Cameras and other payloads hang under a drone from this part, which also ties its two battery rails together.

Datum: centre of the plane of the rails' undersides.

- Rails run along y at x ±73 to ±84, with posts that widen them to ±88 round the screws. They take 2.9 mm thread-forming screws from below at x ±84, y ±50 and ±64.
- Payload adapters are held by four M3 screws from below, on a 60 mm square about the centre. Nobody can reach above to hold a nut.
- A battery tray slides above; its straps clear the datum plane by 2.6 mm, and nothing may touch them.
- Payload 3 kg, and three times that in a hard landing.
- Rain, and frequent changes of adapter.
- Low cost matters more than the last 60 g.
- Needed: 3,000 a year.

The worst case is 3 kg at three times its weight, about 90 N. Half of it acts 54 mm inside each row of rail screws: 45 × 54 = 2,430 N mm. Across the 146 mm plate, less two nut holes, 2 mm of sheet has a section modulus of 92 mm³, so the stress is 26 MPa. That is low for 5052-H32.

Carbon sheet would save about 60 g but costs more, so aluminium wins. A flat blank needs no tool: it is laser-cut, tumbled and anodised.

At 178 × 146 mm the plate reaches 5 mm beyond the rail screws on each side. Eight 3.2 mm holes take those screws. Four 4.2 mm holes on the 60 mm square take M3 clinch nuts pressed in from above. Their flanges stand 1.5 mm up, clear of the tray, and the payload's screws need no second hand. Those screws must reach 3.5 to 4.5 mm above the plate's underside: 3.5 mm fills the nut, and beyond 4.6 mm they catch the straps as the tray slides.

CAD program (FreeCAD, mm):

```python
"""Platform. Origin in the middle of its underside; the brief's datum is the middle of its top face, at z = 2."""

import FreeCAD as App
import Part
from FreeCAD import Vector

SIDES = (1, -1)
M3_CLEAR = 3.2
CLINCH_HOLE = 4.2
LEG_Y = 57
PLATFORM_SCREWS = [(84, s * LEG_Y + t * 7) for s in SIDES for t in SIDES]
SHEET_T = 2
PLATFORM = (178, 146)
PAYLOAD_HOLES = 60  # four M3 clinch nuts on a square, for a gimbal's adapter, which is screwed on from below


def platform_screws():
    return [(s * x, y) for s in SIDES for x, y in PLATFORM_SCREWS]


def payload_nuts():
    return [(s * PAYLOAD_HOLES / 2, t * PAYLOAD_HOLES / 2) for s in SIDES for t in SIDES]


length, width = PLATFORM
plate = Part.makeBox(length, width, SHEET_T, Vector(-length / 2, -width / 2, 0))
corners = [e for e in plate.Edges if abs(e.BoundBox.ZLength - SHEET_T) < 0.01]
plate = plate.makeFillet(3, corners)

holes = [Part.makeCylinder(M3_CLEAR / 2, SHEET_T + 2, Vector(x, y, -1)) for x, y in platform_screws()]
holes += [Part.makeCylinder(CLINCH_HOLE / 2, SHEET_T + 2, Vector(x, y, -1)) for x, y in payload_nuts()]

result = plate.cut(holes)
Part.show(result)
```
